A drone's battery is dropped in from above and must hang between two frame beams. Datum: centre of the cradle at the battery's underside, x across, z up.

- Battery: 268 mm wide, 128 mm deep, centred at y = 12, 14.7 kg, with edges rounded by 8 mm.
- Two spring catches, 20 mm wide, reach out to x = ±138.8 at y = 26 and must hook under an edge at z = 132.
- A plastic guide, 16 mm wide, stands at each side with its back at x = ±137, held by M4 screws at y = 0, z = 34 and 124.
- Beams: tops at z = 162, from x = ±152 to ±177, with edges rounded by 2 mm and M5 threads at (±164.5, ±32).
- The spray tank's roof lies 8 mm below the battery.
- Flight loads reach 4.3 times the battery's weight, at full thrust with an empty tank.
- Water must not collect. One per drone, 300 a year.

A battery that hangs between two beams asks for a sling: one strip of 2 mm 5052, 100 mm wide, laser-cut and bent four times. The walls stand 274 mm apart, 3 mm clear of the battery on each side. The top flanges lie on the beams and take four M5 screws.

The flange spans from wall to beam. At 4.3 times the weight each side carries 310 N, which the battery's rounded edge puts 28 mm from the beam's flat top. If the flange took all of that moment, 8680 N mm, its 100 × 2 mm section would see 130 MPa on average. The battery sits 12 mm behind the cradle's middle, so the rear edge would see 1 + 6 × 12/100 = 1.72 times as much, 224 MPa. The sheet yields near 190 MPa.

The flange doesn't take it alone, as the floor ties the walls together. Reckoned as a frame, the floor pulls with 31 N, 163 mm below the flange, and takes 650 N mm in bending. That leaves the flange 8680 − 5050 − 650 = 2980 N mm, or 77 MPa at the rear edge. The weak place is the wall at the foot of its windows, where 48 mm of sheet remain. It carries 310 × 12 − 31 × 37 − 650 = 1920 N mm, which gives 60 MPa on average and about 100 MPa in the rear strip.

Each wall has two windows, 26 × 96 mm, whose upper edges at z = 132 hold the catches. They are symmetrical, so the cradle fits either way round. A window of 210 × 56 mm in the floor saves weight and lets water out. The stiff battery bears near the walls, where the floor is whole. Below it, 6 mm remain above the tank.

The part in FreeCAD (millimetres):

```python
"""Battery cradle."""

import FreeCAD as App
import Part
from FreeCAD import Vector

ARM_Z = 490
BEAM_X = 164.5
BEAM_W = 25
BEAM_H = 60
BATTERY_Z = 358
CRADLE_T = 2
CRADLE_R = 2
CRADLE_W = 274
CRADLE_L = 100
CRADLE_SCREW = 32
CRADLE_WINDOW, CRADLE_WINDOW_Z, CRADLE_FLOOR_WINDOW = (26, 96), 84, (210, 56)
GUIDE_SCREW_ZS = (34, 124)
CLEAR = {2.5: 2.9, 3: 3.4, 4: 4.5, 5: 5.5, 6: 6.6, 8: 8.4}
DOWN = Vector(0, 0, -1)
PLUS_X = Vector(1, 0, 0)
SIDES = (-1, 1)
DECK = ARM_Z + BEAM_H / 2
CRADLE_H = DECK - BATTERY_Z


def drill(points, d, depth, way=DOWN):
    return [Part.makeCylinder(d / 2, depth, p, way) for p in points]


def rounded_face(corners):
    """Face through (point, radius) corners, all of them square; radius 0 stays sharp."""
    bends = []
    for i, (p, r) in enumerate(corners):
        before = corners[i - 1][0]
        after = corners[(i + 1) % len(corners)][0]
        a = p + (before - p).normalize() * r
        b = p + (after - p).normalize() * r
        centre = a + b - p
        middle = centre
        if r > 0:
            middle = centre + (p - centre).normalize() * r
        bends.append((a, middle, b, r))
    edges = []
    for i, (a, middle, b, r) in enumerate(bends):
        edges.append(Part.LineSegment(bends[i - 1][2], a).toShape())
        if r > 0:
            edges.append(Part.Arc(a, middle, b).toShape())
    return Part.Face(Part.Wire(edges))


CRADLE_OUT = BEAM_X + BEAM_W / 2
CRADLE_WINDOW_YS = [j * (CRADLE_L / 4 + 1) for j in SIDES]

inner, t = CRADLE_W / 2, CRADLE_T
# x, z and corner radius
half = [
    (inner, 0, CRADLE_R),
    (inner, CRADLE_H + t, CRADLE_R + t),
    (CRADLE_OUT, CRADLE_H + t, 0),
    (CRADLE_OUT, CRADLE_H, 0),
    (inner + t, CRADLE_H, CRADLE_R),
    (inner + t, -t, CRADLE_R + t),
]
outline = half[::-1] + [(-x, z, r) for x, z, r in half]
section = rounded_face([(Vector(x, -CRADLE_L / 2, z), r) for x, z, r in outline])
part = section.extrude(Vector(0, CRADLE_L, 0))

square = [(-0.5, -0.5), (0.5, -0.5), (0.5, 0.5), (-0.5, 0.5)]
cuts = []
for y in CRADLE_WINDOW_YS:
    window = rounded_face([
        (Vector(-CRADLE_OUT, y + u * CRADLE_WINDOW[0], CRADLE_WINDOW_Z + v * CRADLE_WINDOW[1]), 4)
        for u, v in square
    ])
    cuts.append(window.extrude(Vector(2 * CRADLE_OUT, 0, 0)))

floor_window = rounded_face([
    (Vector(u * CRADLE_FLOOR_WINDOW[0], v * CRADLE_FLOOR_WINDOW[1], 0), 10) for u, v in square
])
cuts.append(floor_window.extrude(Vector(0, 0, -t)))

cuts += drill([Vector(-CRADLE_OUT, 0, z) for z in GUIDE_SCREW_ZS], CLEAR[4], 2 * CRADLE_OUT, PLUS_X)
cuts += drill([Vector(i * BEAM_X, j * CRADLE_SCREW, CRADLE_H + t) for i in SIDES for j in SIDES], CLEAR[5], t)

for tool in cuts:
    part = part.cut(tool)

result = part
Part.show(result)
```
